- Shows the type and the highest air pressure on a small pneumatic actuator, for its whole life.
- It goes on a flat, painted aluminium side. Between two corner recesses this side is 40 mm wide, and it is 23 mm long from the body's joint to its far edge.
- The joint must stay free, so that the body can be opened without tearing the label.
- Oily hands, wiping with a cloth, 5 to 60 °C.
- Put on by hand after the pressure test.
- 20,000 a year.

Paper would soak up oil, so the label is polyester film, 0.1 mm thick, with adhesive on its back. It needs no screws or holes in a wall that holds pressure.

At 26 x 16 mm it leaves 7 mm on each side of the 40 mm width. Along the 23 mm length, 7 mm remains to share between the joint and the far edge. A label placed slightly askew by hand therefore still lies on the flat and clear of the joint.

The corners are rounded to R1.5, since a sharp corner is the first to lift when the surface is wiped. The outline is cut with a steel-rule die.

The part in CadQuery (millimetres):

```python
"""Label."""

import cadquery as cq

LABEL_W, LABEL_H, LABEL_R, LABEL_T = 26, 16, 1.5, 0.1

result = (
    cq.Workplane("XY")
    .box(LABEL_W, LABEL_H, LABEL_T, centered=(True, True, False))
    .edges("|Z")
    .fillet(LABEL_R)
)
```
